Microplates of 127.76 x 85.48 mm ride on this part, lengthwise or crosswise, under a pipette's tip row. Its datum is the middle of a 70 x 30 mm carriage top with M4 threads at (-20, -6), (26, -8) and (26, 8) mm, right and rear positive. The plate's middle must match that of the tip row, at y -100; travel brings the row from x -145.5 to 29.5, and the outer wells are 51.75 mm from a lengthwise plate's middle. At one corner of each place a spring finger, 5 mm wide on a 12 x 6 mm foot with two M2 screws, rises from below. A tube rack needs M3 threads at x -85.5, y -149.75 and -50.25; its tubes hang at x -99.2, to the left of the part. At the rear the part passes a slot from 2 mm below the carriage top to 11.5 mm above. The slot's wall begins at y -19.5, and over the whole travel only x -34 to 45 stays clear in it. Behind the wall the part runs under the lift's pulley, 11.1 mm above the carriage top. A crashing lift presses with an estimated 80 N on the row. Spills and 70% alcohol are usual. Volume: 400 a year.

Both plate directions are centred along the same tip row, so two crossed pockets, 128.3 x 86.1 mm, are milled 4 mm deep into a 7 mm aluminium plate. One part 139 mm wide then serves both. Each pocket is offset by half its play along the tip row, so a plate pushed over by its spring is centred on the row.

Corner reliefs keep the cutter's radius away from the plate, and a 0.8 mm chamfer leads it in. A 9 mm window at one corner of each pocket lets the spring finger through. The springs' feet sit in 1 mm deep seats underneath.

A tongue 73.5 mm wide runs back over the carriage, with three countersunk screws flush in the top so that they pass under the lift's pulley. In a crash its root sees 80 x 85 / (73.5 x 7² / 6) = 11 MPa. The row presses hardest over the tubes, 69 mm left of the tongue: there the 3 mm pocket floor sees about 80 x 69 / (128 x 3² / 6) = 29 MPa, and twist adds a shear of about 80 x 106 / (73.5 x 7² / 3) = 7 MPa at the root. All this is far below what 6061-T6 bears. The part is tumbled and anodised against spills and wiping.

The part in FreeCAD (millimetres):

```python
"""Plate carrier. The brief's datum, the middle of the carriage top, is at (116, 204, 66) here."""

import math

import FreeCAD as App
import Part
from FreeCAD import Vector

X_RAIL_Y = 204
X_CARRIAGE_W = 30
ROW_Y = 104
CARRIER_X, CARRIER_Y, CARRIER_Z, TONGUE_X = (20.5, 159.5), (34, 182.5), (66, 73), 86
PLATE_L, PLATE_W = 127.76, 85.48  # ANSI/SLAS 1-2004
NEST_L, NEST_W, NEST_DEEP, LEAD_IN, LANDSCAPE_X, PORTRAIT_X = 128.3, 86.1, 4, 0.8, 90.5, 80.5
RACK_L = 110
RACK_EAR = 10.5
LEAF_WINDOW = 9
LEAF_SINK = 1
LEAF_ARM = 15
LEAF_FOOT = 6
PITCH = {2: 0.4, 3: 0.5, 4: 0.7, 5: 0.8}
CLEAR = {2: 2.4, 3: 3.4, 4: 4.5}
SUNK = {3: 6.72, 4: 8.96}
UP, DOWN = Vector(0, 0, 1), Vector(0, 0, -1)
BOTH = (-1, 1)


def placed(x, y, z=0, angle=0):
    return App.Placement(Vector(x, y, z), App.Rotation(UP, angle))


def within(frames, points):
    return [frame.multVec(point) for frame in frames for point in points]


def about(middle, size):
    return middle - size / 2, middle + size / 2


NESTS = [placed(LANDSCAPE_X, ROW_Y - (NEST_W - PLATE_W) / 2), placed(PORTRAIT_X, ROW_Y + (NEST_L - PLATE_L) / 2, angle=90)]
LEAVES = [nest * placed(NEST_L / 2, -NEST_W / 2, CARRIER_Z[0], -45) for nest in NESTS[::-1]]
TONGUE_HOLES = [Vector(x, y, CARRIER_Z[1]) for x, y in ((96, 198), (142, 196), (142, 212))]
RACK_HOLES = [Vector(30.5, ROW_Y + side * (RACK_L - RACK_EAR) / 2, CARRIER_Z[1]) for side in BOTH]
LEAF_HOLES = [Vector(x, -LEAF_ARM - LEAF_FOOT / 2, LEAF_SINK) for x in (2, 8)]


def outline(*corners):
    """A face through square corners (u, v, radius)."""
    points = [Vector(u, v, 0) for u, v, radius in corners]
    arcs = []
    for i, (u, v, radius) in enumerate(corners):
        point = points[i]
        back_way = (points[i - 1] - point).normalize()
        on_way = (points[(i + 1) % len(points)] - point).normalize()
        middle = point + (back_way + on_way) * (radius * (1 - math.sqrt(0.5)))
        arcs.append((point + back_way * radius, middle, point + on_way * radius))
    edges = []
    for i, arc in enumerate(arcs):
        edges.append(Part.Arc(*arc).toShape())
        edges.append(Part.makeLine(arc[2], arcs[(i + 1) % len(arcs)][0]))
    return Part.Face(Part.Wire(edges))


def panel(u, v, radius):
    return outline((u[0], v[0], radius), (u[1], v[0], radius), (u[1], v[1], radius), (u[0], v[1], radius))


def prism(face, span, place=App.Placement()):
    solid = face.translated(Vector(0, 0, span[0])).extrude(Vector(0, 0, span[1] - span[0]))
    return solid.transformed(place.toMatrix())


def drilled(points, d, depth, way=DOWN):
    return [Part.makeCylinder(d / 2, depth, point, way) for point in points]


def tapped(points, d, depth, way=DOWN):
    """Blind threads, with the tap drill three pitches deeper."""
    return drilled(points, d, depth, way) + drilled(points, d - PITCH[d], depth + 3 * PITCH[d], way)


def coned(points, d, small, depth):
    return [Part.makeCone(d / 2, small / 2, depth, point, DOWN) for point in points]


def countersunk(points, d, depth):
    """Clearance holes for ISO 10642 screws."""
    return drilled(points, CLEAR[d], depth) + coned(points, SUNK[d], d, (SUNK[d] - d) / 2)


(left, right), (front, back), top, end = CARRIER_X, CARRIER_Y, CARRIER_Z[1], X_RAIL_Y + X_CARRIAGE_W / 2
thick = top - CARRIER_Z[0]
floor = top - NEST_DEEP
carrier = prism(outline((left, front, 4), (right, front, 4), (right, end, 4), (TONGUE_X, end, 4), (TONGUE_X, back, 7), (left, back, 4)), CARRIER_Z)

# SBS nests, landscape and portrait
landscape, portrait = [
    Part.makeBox(NEST_L, NEST_W, NEST_DEEP, Vector(-NEST_L / 2, -NEST_W / 2, floor)).transformed(nest.toMatrix())
    for nest in NESTS
]
nests = landscape.fuse(portrait).removeSplitter()
nests = nests.makeFillet(1.5, [e for e in nests.Edges if e.BoundBox.ZLength > NEST_DEEP / 2])
carrier = carrier.cut(nests)
carrier = carrier.makeChamfer(LEAD_IN, [e for e in carrier.Edges if e.CenterOfMass.z > top - 0.01])

# reliefs at the ends and corners
reliefs = [prism(panel(about(0, NEST_L + 2), about(0, 46), 4), (floor, top), nest) for nest in NESTS]
corners = [Vector(i * (NEST_L - 2) / 2, j * (NEST_W - 2) / 2, top) for i in BOTH for j in BOTH]
reliefs += drilled(within(NESTS, corners), 2 * 2.6, NEST_DEEP)
carrier = carrier.cut(reliefs).removeSplitter()

carrier = carrier.cut(drilled(within(LEAVES, [Vector(-1.2, 0, 0)]), LEAF_WINDOW, thick, UP))
# seats of the springs' feet
seat = panel((-6, 12), about(LEAF_HOLES[0].y, LEAF_FOOT + 0.4), 2.5)
carrier = carrier.cut([prism(seat, (0, LEAF_SINK), leaf) for leaf in LEAVES])
carrier = carrier.cut(tapped(within(LEAVES, LEAF_HOLES), 2, 3.7, UP))
carrier = carrier.cut(drilled(RACK_HOLES, 3, thick))
carrier = carrier.cut(countersunk(TONGUE_HOLES, 4, thick))

result = carrier.removeSplitter()
Part.show(result)
```
